In a tablet tester a loose plate with fourteen full vessels stands above a welded frame on eight supports, and six of them are this part. Each stands on a collar of 28 mm diameter with a 9 mm bore, and the plate's underside is 220 mm above the collar's top. An M8 stud comes up 14 mm through the collar, and another reaches down 11 mm from the plate; both are on the part's axis. The plate's hole is 11 mm, because the plate is shifted by up to 1.5 mm when the vessels are centred. Plate and vessels weigh some 330 N together; allow 300 N on one support when somebody leans on the plate. Warm water and dilute acid get spilt here. 900 are needed a year.

This is a plain strut in compression, so I turn it from 6061-T6 bar and powder-coat it against the spills. The length is 220 mm, from collar to plate.

The diameter follows from the plate's large hole. At 22 mm, and with the plate shifted by the full 1.5 mm, the chamfered end face still bears on a ring 10.5 − 5.5 − 1.5 = 3.5 mm wide at its narrowest. Strength doesn't decide: at the tapped ends the section is about 330 mm², so 300 N gives under 1 MPa.

Both ends are the same, with an M8 thread 20 mm deep. That takes the 14 mm of the lower stud with 6 mm to spare, and the post can't be fitted upside down. A 0.5 mm chamfer breaks each end's edge.

The part in CadQuery (millimetres):

```python
"""Post."""

import cadquery as cq

PITCH = {3: 0.5, 4: 0.7, 5: 0.8, 6: 1, 8: 1.25, 10: 1.5, 12: 1.75, 20: 2.5}
CORE = {3: 2.5, 4: 3.3, 5: 4.2, 6: 5, 8: 6.8, 10: 8.5, 12: 10.2, 20: 17.5}
BEAM = 35
BEAM_Z = 55
BEAM_TOP = BEAM_Z + BEAM
POST_D = 22
COLLAR_HEIGHT = 14
PLATE_Z = 324


def tap(m, depth):
    """Blind threads, drilled three pitches deeper."""
    core = CORE[m]
    drilled = depth + 3 * PITCH[m]
    return (
        cq.Workplane("XZ")
        .polyline([
            (0, 0),
            (m / 2, 0),
            (m / 2, -depth),
            (core / 2, -depth),
            (core / 2, -drilled),
            (0, -drilled - 0.3 * core),
        ])
        .close()
        .revolve(360, (0, 0, 0), (0, 1, 0))
    )


d = POST_D
length = PLATE_Z - BEAM_TOP - COLLAR_HEIGHT
m = 8
depth = 20
ends = 2

part = cq.Workplane("XY").circle(d / 2).extrude(length).edges("%CIRCLE").chamfer(0.5)
part = part.cut(tap(m, depth).translate((0, 0, length)))
if ends == 2:
    part = part.cut(tap(m, depth).mirror("XY"))

result = part
```
